The robot's forearm is worked by a forked push rod, 1,100 between its pins. This part is one of the fork's two straight prongs.

Measure from the knee, along the prong. At 0 it meets the lower leg, a 40 x 25 steel section that leans inward by 7.74°. At 452 it butts against a steel eye block of 40 x 25. At 14 a 25 x 25 cross-piece meets its inner face. The 40 side lies in the plane in which the rod swings.

The prongs' inner faces are 144 apart, and a forearm 134 wide swings between them. The rod pushes and pulls with up to 3.3 kN when the drive's clutch slips, half of it in each prong. It is exposed to paint mist. We need 120 a year.

The neighbours at both ends are 40 x 25 steel, so a stock rectangular tube of that size lines up with them and welds without fitting pieces. Solid bar would weigh five and a half times as much and gain nothing.

I take a 1.5 wall in S235. The section is 180 mm², so 1.65 kN gives 9 MPa. As a strut over the rod's full 1,100 it would buckle in its weak direction at π² × 210,000 × 18,400 / 1,100² = 32 kN, nineteen times the load.

The saw does all the work. The eye's end is cut square at 452. The knee's end is mitred at 3.87°, half the bend, so both tubes show the same outline at the joint and the weld runs evenly round it. There are no holes to let paint mist in.

CAD program (build123d, mm):

```python
"""Upper rail."""

import math
from functools import cache
from build123d import *

UPPER = 1100  # shoulder to elbow, and the rod between its pins
RAIL_W, RAIL_T, RAIL_WALL, RAIL_CORNER, RAIL_GAP = 40, 25, 1.5, 3, 144
ROD_FOOT, ROD_KNEE, ROD_EYE, RUNGS = (45, 100), 626, 44, (640, 436)
RAIL_Z = (RAIL_GAP + RAIL_T) / 2
SPLAY = math.degrees(math.atan((RAIL_Z - RAIL_T / 2 - 0.5) / (ROD_KNEE - ROD_FOOT[1])))


def tan(angle):
    return math.tan(math.radians(angle))


def rail(length, start=0, end=0, wide=RAIL_W):
    """A length of the rod's tube along y, with mitres at its ends."""
    with BuildPart() as tube:
        with BuildSketch(Plane.XZ.offset(20)):
            RectangleRounded(wide, RAIL_T, RAIL_CORNER)
            RectangleRounded(wide - 2 * RAIL_WALL, RAIL_T - 2 * RAIL_WALL, RAIL_CORNER - RAIL_WALL, mode=Mode.SUBTRACT)
        extrude(amount=-length - 40)
        split(bisect_by=Plane((0, 0, 0), z_dir=(0, 1, -tan(start))))
        split(bisect_by=Plane((0, length, 0), z_dir=(0, -1, tan(end))))
    return tube.part


RAIL_FOOT_Z = RAIL_Z - (ROD_KNEE - ROD_FOOT[1]) * tan(SPLAY)
RAILS = {"upper": (UPPER - ROD_EYE / 2 - ROD_KNEE, SPLAY / 2, 0), "lower": ((ROD_KNEE - ROD_FOOT[1]) / math.cos(math.radians(SPLAY)), SPLAY, SPLAY / 2), "long rung": (RAIL_GAP, 0, 0),
         "short rung": (2 * (RAIL_FOOT_Z + (RUNGS[1] - ROD_FOOT[1]) * tan(SPLAY) - RAIL_T / 2 / math.cos(math.radians(SPLAY))), SPLAY, -SPLAY)}


@cache
def make_upper_rail():
    length, start, end = RAILS["upper"]
    return rail(length, -start, end)


result = make_upper_rail()
```
